- Holds the lower end of a lift's ball screw to the column's spine, and takes all its thrust.
- Datum: the screw's axis, and z 0 on the lower flank of a groove across the spine. x points away from the spine; mm.
- Groove: 20.3 high, 2 deep, bottom at x -31. M4 threads in it at y ±19.5, z 5 and 15.
- Bearings: a matched pair, 28 outside, filling z 4.3 to 20.3. Their outer rings must be clamped axially by a flat cap with 3.4 holes at x ±14, y ±12.
- A 17 mm spacer turns with the screw, below the bearings.
- Carriage parts pass on both sides, 51 apart.
- Thrust: 780 N either way.
- Number: 200 a year.

Thrust acts 31 mm from the spine, so it tips the block with 780 × 0.031 = 24 N m. Two rows of M4 screws resist this. Pivoting on the lower edge, each upper screw takes 24,180 × 15 / (2 × (15² + 5²)) = 725 N. Downward thrust rests on the groove's flank and doesn't rely on friction.

The block is milled from 6061 and anodised, 49 x 48 x 20 mm. The 48 mm width leaves 1.5 mm to the carriage on each side. The screws run right through from the front, where a key can reach them.

The 28 mm seat is 15.7 mm deep for 16 mm of bearings. They stand 0.3 mm proud, so the cap presses on the rings before it meets the block. Below them a 4.3 mm floor with a 24 mm hole carries the outer ring and clears the spacer by 3.5 mm.

CAD program (build123d, mm):

```python
"""Fixed support."""

from build123d import *

COLUMN = 212
HALF = COLUMN / 2
SPINE_T = 15
RAIL_X = -HALF + SPINE_T
SCREW_X = -60
SUPPORT_W, SUPPORT_NOSE, SUPPORT_Y, SUPPORT_BORE = 48, 18, 19.5, 24
SUPPORT_BACK = RAIL_X - SCREW_X
FIXED_H = 20
RING_PROUD = 0.3  # the thrust bearings stand out of their seat, so that the cap clamps them
FIXED_ROWS = (5, 15)
CAP_HOLES = [(x, y) for x in (-14, 14) for y in (-12, 12)]
THREAD = {2.5: 0.45, 3: 0.5, 4: 0.7, 5: 0.8, 6: 1, 8: 1.25}
CLEAR = {2.5: 2.9, 3: 3.4, 4: 4.5, 5: 5.5, 6: 6.6}
BEARING = {"628": (8, 24, 8), "6000": (10, 26, 8), "7001": (12, 28, 8), "6803": (17, 26, 5), "71802": (15, 24, 5)}
LEAD_IN = 0.4
UP = (0, 0, 1)
RIGHT = (1, 0, 0)
UNDER = (Align.CENTER, Align.CENTER, Align.MAX)


def facing(normal, points):
    """Places whose z points out of the work."""
    return [Location(Plane(origin=p, z_dir=normal)) for p in points]


def tops(points, z):
    return facing(UP, [(x, y, z) for x, y in points])


def drilled(places, d, depth):
    with Locations(*places):
        Cylinder(d / 2, depth, align=UNDER, mode=Mode.SUBTRACT)


def tapped(places, m, depth):
    """A blind thread, drilled three pitches deeper."""
    drilled(places, m, depth)
    drilled(places, m - THREAD[m], depth + 3 * THREAD[m])


def seat(places, d, depth):
    """A bore that fits, with its lead-in."""
    drilled(places, d, depth)
    with Locations(*places):
        Cone(d / 2, d / 2 + LEAD_IN, LEAD_IN, align=UNDER, mode=Mode.SUBTRACT)


def slab(sketch, z0, z1, mode=Mode.ADD):
    extrude(sketch.moved(Pos(0, 0, z0)), amount=z1 - z0, dir=UP, mode=mode)


def support_block(height, rows):
    """Origin on the ball screw's axis; the back sits in a groove of the spine."""
    with BuildSketch() as outline:
        with Locations(((SUPPORT_BACK + SUPPORT_NOSE) / 2, 0)):
            RectangleRounded(SUPPORT_NOSE - SUPPORT_BACK, SUPPORT_W, 0.5)
    slab(outline.sketch, 0, height)
    drilled(facing(RIGHT, [(SUPPORT_NOSE, s * SUPPORT_Y, z) for s in (-1, 1) for z in rows]), CLEAR[4], SUPPORT_NOSE - SUPPORT_BACK)


with BuildPart() as support:
    support_block(FIXED_H, FIXED_ROWS)
    seat(tops([(0, 0)], FIXED_H), BEARING["7001"][1], 2 * BEARING["7001"][2] - RING_PROUD)
    drilled(tops([(0, 0)], FIXED_H), SUPPORT_BORE, FIXED_H)
    tapped(tops(CAP_HOLES, FIXED_H), 3, 6.5)

result = support.part
```
